- Fixed end plate for a pleated cover that protects a guide rail and rack on a laser cutter's bed. Each machine has two rails with a cover at both ends: 240 anchors a year.
- It stands on a steel deck. Datum: the deck's top (z = 0) and its end edge (y = 0, y pointing outwards).
- Threads in the deck: two M6, 220 apart, 16 in from the edge.
- The cover's last pleat is 330 wide and reaches from z = 10 to 175. It is taped to a flat face at y = 40, beyond the deck, which gives the pleats more room to fold up.
- Pull of the stretched cover: about 50 N towards the bed, at mid-height.
- Surroundings: sparks and metal dust.

The taped cover needs a flat face, and the deck offers only two threads, so an angle is enough. It is 3 mm DC01, laser-cut, folded once and powder coated black.

The upright is 330 wide like the cover and 180 high, which leaves 5 above the last pleat. The foot is 79 long: 20 behind the screws, then 56 forward to the taped face and the sheet's thickness. So it overhangs the deck by 43.

A pull of 50 N at about 95 up gives 4.8 N m. Spread over the full width of 3 mm sheet, that is about 10 MPa, and the face gives a few tenths of a millimetre. Ribs aren't needed.

Holes of 6.6 let the anchor be squared to the rail. The same piece fits all four places.

The model, in CadQuery:

```python
"""Bellows anchor. Here the deck's top is z = 840, and y = 0 is the taped face, 40 beyond the deck's end edge."""

import cadquery as cq

BRACKET = 3
CLEAR = {3: 3.4, 4: 4.5, 5: 5.5, 6: 6.6, 8: 9, 10: 11, 12: 13.5, 16: 17.5, 24: 26}  # ISO 273 medium
GIRDER_TOP = 840
Y_BELLOWS_X = (1370, 1700)
Y_BELLOWS_Z = (850, 1015)
BELLOWS_SCREW_X = (-110, 110)
BELLOWS_SCREW_Y = -56

section = [
    (BELLOWS_SCREW_Y - 20, GIRDER_TOP),
    (BRACKET, GIRDER_TOP),
    (BRACKET, Y_BELLOWS_Z[1] + 5),
    (0, Y_BELLOWS_Z[1] + 5),
    (0, GIRDER_TOP + BRACKET),
    (BELLOWS_SCREW_Y - 20, GIRDER_TOP + BRACKET),
]

anchor = (
    cq.Workplane("YZ")
    .polyline(section)
    .close()
    .extrude((Y_BELLOWS_X[1] - Y_BELLOWS_X[0]) / 2, both=True)
    .edges(cq.selectors.NearestToPointSelector((0, 0, GIRDER_TOP + BRACKET)))
    .fillet(BRACKET)
    .edges(cq.selectors.NearestToPointSelector((0, BRACKET, GIRDER_TOP)))
    .fillet(2 * BRACKET)
)

holes = (
    cq.Workplane("XY", origin=(0, 0, GIRDER_TOP))
    .pushPoints([(x, BELLOWS_SCREW_Y) for x in BELLOWS_SCREW_X])
    .circle(CLEAR[6] / 2)
    .extrude(BRACKET)
)

result = anchor.cut(holes)
```
